- Fixed inner wall of a belt-drive guard. A 12.5 kg cover swings on it.
- Datum: flywheel axis; x to the hinge side, z up, in mm.
- Cover's outline: (−302, −550), (−187, −650), (15, −650), (302, −296), (302, 166), (150, 318), (−150, 318), (−302, 166).
- Hinges: 16 mm weld-on barrels, axis at x = 310, 8 mm in front of the wall. Their fixed halves reach 50 mm down from z = −218 and 82. Each takes 150 N in any direction across its axis, and either may carry the cover's weight as well.
- Supports, M8: (−205, −38), (150, −38), (−172, −304), (107, −304).
- A 68 mm spacer turns on the datum axis.
- A 72 mm pulley hub turns at (−126, −548) to (−68, −509), as belts are set.
- The motor moves with that hub. Its end shield, 200 mm across, stands 11 mm behind the wall; a 90 mm boss on the shield ends 0.3 mm behind the wall.
- Door lock: M5 at (−276.5, −172) and (−276.5, −282); its cable needs an M12 gland nearby.
- 120 a year.

Everything here lies in one plane, so a flat laser-cut plate does it, with no bends. Its edge follows the cover's outline, so the cover closes against it all round.

The hinges lie outside that outline. Two ears, 46 mm high, reach out 14 mm to be welded to the barrels. With the cover half open, 150 N acts square to the plate, 8 mm from an ear's root. At 2.66 mm thick the root sees 150 × 8 / (46 × 2.66² / 6) = 22 N/mm². The plate itself gives more. The hinges' forces, 300 mm apart, twist it between hinges and supports, over a length of about 180 mm and a mean height of 630 mm, by 45,000 × 180 / (80,000 × 630 × 2.66³ / 3) = 0.026 rad. The open cover's free edge, 612 mm out, so hangs about 16 mm low. It rises again as the cover shuts, since the load then lies mostly in the plate's own plane. Sheet of 1.5 mm would see about three times as much and bend over five times as far.

The turning parts get room: a 76 mm hole leaves 4 mm round the spacer, and a slot 96 mm wide leaves at least 9 mm round the pulley's hub over its whole travel. At mid-travel the slot only just clears the motor's boss. Clearance holes of 9 mm take the supports and 5.5 mm the lock. The gland's 12.3 mm hole lies below the lock.

By itself the slot leaves a hazard. With worn belts the hub sits at the low end, and the slot's other end opens 18 mm past the motor's end shield; elsewhere fingers can enter by the 11 mm gap. A hand behind the wall so reaches pulley and belts. The designer of the motor's base is therefore asked for a disc of 2 mm sheet that the base carries round the boss, 260 mm across with a 92 mm hole, at most 4 mm behind the wall. It overlaps the slot by 12 mm even at the ends of the travel, and stays at least 5 mm clear of the end shield. The wall's back is flat and bare wherever the disc sweeps. The disc is slipped over the boss before the wall goes on, and the machine mustn't run without it.

The steel is DC01, painted after cutting.

The part in build123d (millimetres):

```python
"""Guard back. The fixed inner wall of the drive guard

x and z count from the machine's origin on the floor: the flywheel axis, the brief's datum, lies at x = 175, z = 938.
The wall's front is at y = -377, and +y points to its back.
"""

from build123d import *

THIN = 1.52
BACK_SHEET = 2.66
CLEAR = {3: 3.4, 4: 4.5, 5: 5.5, 6: 6.6, 8: 9, 10: 11, 12: 13.5, 16: 17.5}
WIRE_Z = 938
MOTOR_HINGE = (200, 224)
MOTOR_TILT = 15
MOTOR_SWING = (6, 24)
ARM_H = 50
MOTOR_PLATE_T, MOTOR_ON_BASE = 12.7, -168
MOTOR_Y = -375
MOTOR_H = 112
CRANK_X = 175
HANDLE_SPAN = 180
GUARD_HANDLE = (-465, 896)
GUARD_Y, GUARD_HALF, GUARD_CHAMFER, GUARD_Z = (-570, -377), 302, 152, (288, 1256)
GUARD_X = (CRANK_X - GUARD_HALF, CRANK_X + GUARD_HALF)
GUARD = [(GUARD_X[0], 388), (-12, GUARD_Z[0]), (190, GUARD_Z[0]), (GUARD_X[1], 642), (GUARD_X[1], GUARD_Z[1] - GUARD_CHAMFER),
         (GUARD_X[1] - GUARD_CHAMFER, GUARD_Z[1]), (GUARD_X[0] + GUARD_CHAMFER, GUARD_Z[1]), (GUARD_X[0], GUARD_Z[1] - GUARD_CHAMFER)]
GUARD_HINGES_Z = (720, 1020)
STAYS, STAY_STEP = [(-39, 634), (240, 634)], 42
GUARD_SPACERS = [(-30, 900), (325, 900)]
LOCK_OFF = 24
LOCK_SCREWS = (40, 150)
GUARD_GLAND_AT = (-80, 520)
X = Vector(1, 0, 0)
Y = Vector(0, 1, 0)
ADD = Mode.ADD
CUT = Mode.SUBTRACT


def oblong(us, vs, r=0):
    return [(us[0], vs[0], r), (us[1], vs[0], r), (us[1], vs[1], r), (us[0], vs[1], r)]


MOTOR_BASE = Pos(MOTOR_HINGE[0], 0, MOTOR_HINGE[1]) * Rot(0, MOTOR_TILT, 0)
MOTOR_SEAT = Pos(MOTOR_ON_BASE, MOTOR_Y, ARM_H / 2 + MOTOR_PLATE_T + MOTOR_H)
BACK_Y = GUARD_Y[1] + BACK_SHEET


def across(axis, at):
    return Plane.YZ.offset(at) if axis == X else Plane.XZ.offset(-at) if axis == Y else Plane.XY.offset(at)


def outline(corners, plane=Plane.XY):
    """A polygon; a third number rounds its corner."""
    with BuildSketch(plane) as sketch:
        Polygon(*[c[:2] for c in corners], align=None)
        for u, v, r in (c for c in corners if len(c) > 2 and c[2]):
            fillet(sketch.vertices().sort_by_distance((u, v, 0))[0], r)
    return sketch.sketch


def prism(axis, corners, span, mode=ADD):
    extrude(outline(corners, across(axis, min(span))), abs(span[1] - span[0]), dir=axis, mode=mode)


def slab(axis, us, vs, span, mode=ADD, r=0):
    prism(axis, oblong(us, vs, r), span, mode)


def rounds(axis, d, span, places=((0, 0),), mode=ADD):
    with BuildSketch(across(axis, min(span))) as sketch:
        with Locations(*places):
            Circle(d / 2)
    extrude(sketch.sketch, abs(span[1] - span[0]), dir=axis, mode=mode)


def bores(axis, d, span, places=((0, 0),)):
    rounds(axis, d, span, places, CUT)


def slot(axis, a, b, width, span, mode=ADD):
    """A round-ended bar or groove from centre a to centre b."""
    with BuildSketch(across(axis, min(span))) as sketch:
        SlotCenterPoint(((a[0] + b[0]) / 2, (a[1] + b[1]) / 2), b, width)
    extrude(sketch.sketch, abs(span[1] - span[0]), dir=axis, mode=mode)


span, lock = (GUARD_Y[1], BACK_Y), (GUARD_X[0] + THIN + LOCK_OFF, GUARD_HANDLE[1] - HANDLE_SPAN / 2)
with BuildPart() as back:
    prism(Y, GUARD, span)
    for z in GUARD_HINGES_Z:
        slab(Y, (GUARD_X[1] - 10, GUARD_X[1] + 14), (z - 48, z - 2), span)
    bores(Y, 76, span, [(CRANK_X, WIRE_Z)])
    ends = [(MOTOR_BASE * Rot(0, tilt - MOTOR_TILT, 0) * MOTOR_SEAT).position for tilt in MOTOR_SWING]
    slot(Y, *((round(p.X), round(p.Z)) for p in ends), 96, span, CUT)  # the pulley's hub moves in it as the belts are tightened; the disc asked for on the motor's base must cover it from behind
    bores(Y, CLEAR[8], span, GUARD_SPACERS + [(x + STAY_STEP, z) for x, z in STAYS])
    bores(Y, CLEAR[5], span, [(lock[0], lock[1] - d) for d in LOCK_SCREWS])
    bores(Y, 12.3, span, [GUARD_GLAND_AT])

result = back.part
```
